- One of two cheeks that carry a breaker's switching mechanism. The middle phase's 400 A, 60 Hz, passes between them.
- Datum: the chamber's floor below the handle's pivot; y = 0 midway between the cheeks. The inner faces are at y = ±23.2, the chamber's wall at 26 by the floor; it leans out to 26.4 at the height of the handle stud. The riveted heads of stud and cross pins stand 0.8 mm out of the cheek, none lower than the stud's.
- Bearings (x, z): crossbar bush, 21.9 mm diameter, at (20, 16); handle stud, 5 mm tenon, at (0, 34).
- Cross pins by tenon: 3.6 mm at (−40, 68) and (50, 56); 3 mm at (27.9, 54.7), (42, 36) and (59, 73); 4.5 mm at (−19, 75.5) and (−35.1, 57).
- Floor screws, 4.2 mm, at x = −11 and 35.5, y = 16.5.
- The handle's 4 mm pins reach over the cheeks. They sweep from (26, 80) to (5, 86), and across x = ±11 at z = 88.
- An arc shield stands at x = −46.5.
- Load: one main spring, up to 230 N, at the handle stud. 2,000 a year.

The two cheeks, their feet and their pins reach round a live phase, all but 21 mm between the feet, so magnetic steel would heat up in the alternating field. Stainless 304 avoids this.

Between wall and inner face there are 2.8 mm at the floor, and a 2 mm plate leaves 0.8 mm. The riveted heads take that up, and clear the leaning wall by 0.4 mm at the handle stud; on a 2.5 mm plate they would foul it. At the handle stud 230 N on 5 × 2 mm is a bearing pressure of 23 MPa. The foot turns inward, since there is no room outside, and takes both floor screws. The top edge slopes down from z = 82.5 to 63 to stay below the handle's pins. Behind that it rises again to carry the pin at (59, 73).

At 2,000 a year the outline is laser cut and the foot folded. Only then are the holes drilled in a jig and the 22 mm crossbar bearing reamed, so the fold cannot shift them against the foot.

CAD program (OpenSCAD, mm):

```openscad
// Far frame plate, the cheek at +y. Here z = 0 lies 10 mm below the chamber's floor, so each z is 10 more than in the brief.

$fn = 96;
eps = 0.01;

CLEAR_42 = 4.5;
CASE_W = 203;
CASE_H = 110;
CASE_FLOOR = 10;
CASE_ROOF = 5;
CEILING = CASE_H - CASE_ROOF;
HANDLE_AT = [0, 44];
HANDLE_THROW = 12;
ARM_BACK = 16;
CROSSBAR_AT = [20, 26];
BUSH_BORE = 22;
CONTACTS_OPEN = 23;
WIPE = 2.4;
PIVOT_D = 5;
PIN_D = 4;
IMPACT_D = 6;
// of the shoulder rivets
PIN_TENON = 3;
PIVOT_TENON = 3.6;
IMPACT_TENON = 4.5;
CRADLE_AT = [-40, 78];
CATCH_AT = [50, 66];
CATCH_STOP_AT = [42, 46];
CATCH_PIN_AT = [59, 83];
FRAME_T = 2;
FRAME_W = 50.4;
FRAME_R = 4;
FRAME_SCREW_X = [-11, 35.5];
FRAME_SCREW_Y = 16.5;
FRAME_FOOT_X = [-20, 41];
FRAME_FOOT_Y = 10.5;
FRAME_OUTLINE = [
    [FRAME_FOOT_X[0], 0], [FRAME_FOOT_X[1], 0], [FRAME_FOOT_X[1], 18],
    [64, 60], [64, 88], [54, 88], [54, 73], [30, 73],
    [-12, 92.5], [-46, 92.5], [-46, 62], [FRAME_FOOT_X[0], 40]
];
YOKE_HALF = 7;
YOKE_EAR = 21;
ON_STOP_R = 44.5;
OFF_STOP_R = 26;
OPEN_STOP_X = -66;

// A point [x, z], given from a pivot, after the pivot has turned about +y.
function turned(point, angle, about = [0, 0]) =
    about + [point[0] * cos(angle) + point[1] * sin(angle),
             -point[0] * sin(angle) + point[1] * cos(angle)];

function arc(centre, r, from, to, steps = 24) =
    [for (i = [0 : steps])
        let (a = from + (to - from) * i / steps)
        centre + r * [cos(a), sin(a)]];

ARM_OPEN = CONTACTS_OPEN - WIPE;
KICKER_AT = turned([-YOKE_HALF - IMPACT_D / 2, ON_STOP_R], -HANDLE_THROW, HANDLE_AT);
OFF_STOP_AT = turned([YOKE_EAR + PIN_D / 2, OFF_STOP_R], HANDLE_THROW, HANDLE_AT);
OPEN_STOP_AT = turned([OPEN_STOP_X, ARM_BACK + IMPACT_D / 2], ARM_OPEN, CROSSBAR_AT);

// Stands an [x, z] profile up and extrudes it across the frame.
module across() {
    rotate([90, 0, 0])
        linear_extrude(2 * FRAME_W, center = true)
            children();
}

module discs(d, places) {
    for (p = places)
        translate(p) circle(d = d);
}

// The outline with every corner rounded, inner and outer.
module outline() {
    offset(r = -FRAME_R)
        offset(r = 2 * FRAME_R)
            offset(delta = -FRAME_R)
                polygon(FRAME_OUTLINE);
}

// The sheet section in [y, z]: a foot and a web, bent at one thickness.
module section() {
    y = FRAME_W / 2;
    bend = [y - 2 * FRAME_T, CASE_FLOOR + 2 * FRAME_T];
    polygon(concat(
        [[FRAME_FOOT_Y, CASE_FLOOR]],
        arc(bend, 2 * FRAME_T, -90, 0),
        [[y, CEILING], [y - FRAME_T, CEILING]],
        arc(bend, FRAME_T, 0, -90),
        [[FRAME_FOOT_Y, CASE_FLOOR + FRAME_T]]
    ));
}

difference() {
    intersection() {
        rotate([90, 0, 90])
            linear_extrude(CASE_W, center = true)
                section();
        across() outline();
    }

    across() {
        discs(BUSH_BORE, [CROSSBAR_AT]);
        discs(PIVOT_D, [HANDLE_AT]);
        discs(PIN_TENON, [OFF_STOP_AT, CATCH_STOP_AT, CATCH_PIN_AT]);
        discs(PIVOT_TENON, [CRADLE_AT, CATCH_AT]);
        discs(IMPACT_TENON, [KICKER_AT, OPEN_STOP_AT]);
    }

    for (x = FRAME_SCREW_X)
        translate([x, FRAME_SCREW_Y, CASE_FLOOR - eps])
            cylinder(d = CLEAR_42, h = FRAME_T + 2 * eps);
}
```
